A customer's tool doesn't match our cylinder's moving yoke, so a plate has to go between them. Measure from the centre of the yoke's face.

The yoke is 118 × 52 mm and 14 mm thick. It has M8 threads through it on 60 × 30 mm, and 12 mm centring sleeves at (−30, −15) and (30, 15), seen from the cylinder's side, that stand out 2.4 mm. Fastening is by M8 × 20 button-head screws, with heads 14 mm wide and 4.4 mm high. The tool lies flat on the plate's other side, and its four M8 bolts sit on 140 × 30 mm.

The tool weighs up to 12 kg, and the cylinder pushes with up to 1,257 N and pulls with 1,144 N. The space is 180 mm wide and 60 mm high. The cylinder's body behind the yoke is 120 mm wide, and nuts must pass beside it. Indoor use; 1,000 a year.

The tool's bolts lie 40 mm outside the yoke's screws, so the return pull bends the plate there: 572 N × 40 mm = 23 N m. A 12 mm plate keeps this under 50 MPa, even if only the 22 mm of height clear of the counterbores is counted. Mild steel S235 is ample, and zinc plating protects it indoors.

At 158 × 52 mm the plate leaves 9 mm from the outer holes' centres to its ends and matches the yoke's height. The outer holes are plain 9 mm, 10 mm outside the body's flank, so an M8 nut passes with 2.5 mm to spare.

Counterbores 4.6 mm deep sink the button heads 0.2 mm below the face, and the tool lies flat. That leaves 7.4 mm under the heads and 12.6 mm of screw in the yoke, short of its back face. Two 12 mm recesses, 2.6 mm deep, fit the centring sleeves. They lie on two of the screws' holes, where 4.8 mm is left under the head and 10 mm of thread holds in the yoke, still enough for M8 in steel. All of it is milled from flat bar.

The model, in CadQuery:

```python
"""Adapter plate. Adapter plate with its back at x = 0 and its face toward -x."""

import math
import cadquery as cq

EDGE_BREAK = 0.3  # chamfer of small edges and mouths
CENTRING_D, CENTRING_DEPTH = 12, 2.6  # 12 H8 recess for a centring sleeve
M8_HOLE = 9
FACE_PITCH_Y, FACE_PITCH_Z = 60, 30  # the yoke's M8 threads
ADAPTER_T, ADAPTER_W, ADAPTER_H, ADAPTER_R, ADAPTER_EDGE, ADAPTER_PITCH_Y = 12, 158, 52, 5, 0.5, 140
ADAPTER_CBORE, ADAPTER_CBORE_DEPTH = 15, 4.6
FACE_YZ = [(a * FACE_PITCH_Y / 2, b * FACE_PITCH_Z / 2) for a, b in ((-1, -1), (1, -1), (1, 1), (-1, 1))]
CENTRING_YZ = FACE_YZ[::2]
ADAPTER_YZ = [(math.copysign(ADAPTER_PITCH_Y / 2, y), z) for y, z in FACE_YZ]
FRONT = cq.Workplane("YZ", origin=(-ADAPTER_T, 0, 0))
REAR = cq.Workplane("YZ")

plate = (
    cq.Workplane("YZ")
    .rect(ADAPTER_W, ADAPTER_H)
    .extrude(-ADAPTER_T)
    .edges("|X")
    .fillet(ADAPTER_R)
    .faces("<X or >X")
    .edges()
    .chamfer(ADAPTER_EDGE)
)

plate = (
    plate.copyWorkplane(REAR)
    .pushPoints(FACE_YZ + ADAPTER_YZ)
    .circle(M8_HOLE / 2)
    .cutBlind(-ADAPTER_T)
    .copyWorkplane(REAR)
    .pushPoints(CENTRING_YZ)
    .circle(CENTRING_D / 2)
    .cutBlind(-CENTRING_DEPTH)
    .copyWorkplane(FRONT)
    .pushPoints(FACE_YZ)
    .circle(ADAPTER_CBORE / 2)
    .cutBlind(ADAPTER_CBORE_DEPTH)
)

# the mouths are the only closed edges on the two faces
result = (
    plate.faces("<X or >X")
    .edges("%CIRCLE")
    .filter(lambda e: e.IsClosed())
    .chamfer(EDGE_BREAK)
)
```
